Each rotor of a small quadcopter is driven through this gear, which passes 3.3 mN·m to the propeller shaft at 8,500 rpm and also carries the rotor's 0.3 N of lift up against a bronze bush, 4 mm across. Measured down from the bush's end face, a nylon pinion of 12 teeth (module 0.3, 20°, profile shift +0.3) spans 0.1 to 2.9 mm on an axis 9.6 mm away, and the head of the 1.5 mm shaft, knurled to 1.57 mm here, is at 3.5 mm. A guard of 8.4 mm inner radius surrounds it, the shaft needs a little end float, and the yearly need is 200,000.

Centres of 9.6 mm at module 0.3 make 64 teeth in all, so this gear has 52, a ratio of 4.33. A shift of −0.3 answers the pinion's +0.3. The tip circle is 16 mm, which clears the guard by 0.4 mm.

It rubs on a bronze bush and a nylon pinion, and acetal slides well on both. The tooth force is only 3.3 / 7.8 = 0.42 N, so a face of 1.8 mm is enough, inside the pinion's width. I recess the underside to leave a 0.9 mm web and a rim of about the same thickness; even walls keep the moulded teeth round.

The hub is 3.6 mm across and 3.3 mm long, more than the teeth need, for grip on the shaft. It fills the space between shaft head and bush except for 0.2 mm, and its upper end is the thrust face. The 1.48 mm bore takes the knurl's bite. Teeth and bore come from one mould half and run true.

The model, in CadQuery:

```python
"""Gear, z up as it runs; the bush's end face is at z = -15.1."""

import math
import cadquery as cq

KNURL_PRESS = 0.02
LEAD_IN = 0.3
MODULE = 0.3
GEAR_TEETH = 52
SHIFT = 0.3
BACKLASH = 0.08
DEDENDUM = 1.4
GEAR_Z = -17.6
GEAR_W = 1.8
GEAR_WEB_T = 0.9
GEAR_RIM_D = 12.8
GEAR_HUB_D = 3.6
GEAR_HUB_Z = (-18.6, -15.3)
SHAFT_D = 1.5


def polar(radius, degrees):
    return radius * math.cos(math.radians(degrees)), radius * math.sin(math.radians(degrees))


def gear_outline(teeth, shift, z):
    """Involute teeth of 20 degrees; the first stands on +x."""
    pitch, pressure = MODULE * teeth / 2, math.radians(20)
    base, root, tip = pitch * math.cos(pressure), pitch + MODULE * (shift - DEDENDUM), pitch + MODULE * (shift + 1)
    half = (MODULE * (math.pi / 2 + 2 * shift * math.tan(pressure)) - BACKLASH / 2) / (2 * pitch) + math.tan(pressure) - pressure

    def flank(radius, tooth, side):
        roll = math.acos(min(base / radius, 1))
        return polar(radius, 360 * tooth / teeth + side * math.degrees(half - math.tan(roll) + roll))

    start = max(root, base)
    middle = (start + tip) / 2
    outline = cq.Workplane("XY", origin=(0, 0, z)).moveTo(*flank(root, 0, -1))
    for k in range(teeth):
        if start > root:
            outline = outline.lineTo(*flank(start, k, -1))
        outline = (
            outline.threePointArc(flank(middle, k, -1), flank(tip, k, -1))
            .lineTo(*flank(tip, k, 1))
            .threePointArc(flank(middle, k, 1), flank(start, k, 1))
        )
        if start > root:
            outline = outline.lineTo(*flank(root, k, 1))
        outline = outline.lineTo(*flank(root, k + 1, -1))
    return outline.close()


teeth, (low, high), bore = gear_outline(GEAR_TEETH, -SHIFT, GEAR_Z), GEAR_HUB_Z, (SHAFT_D - KNURL_PRESS) / 2
recess = cq.Solid.makeCone(GEAR_RIM_D / 2, GEAR_RIM_D / 2 - 0.2, GEAR_W - GEAR_WEB_T, pnt=cq.Vector(0, 0, GEAR_Z))
hub = cq.Workplane("XY", origin=(0, 0, low)).circle(GEAR_HUB_D / 2).extrude(high - low)
shaft = cq.Workplane("XY", origin=(0, 0, low)).circle(bore).extrude(high - low)
lead_in = cq.Solid.makeCone(bore + 0.15, bore, LEAD_IN, pnt=cq.Vector(0, 0, low))

result = teeth.extrude(GEAR_W).cut(recess).union(hub).cut(shaft).cut(lead_in)
```
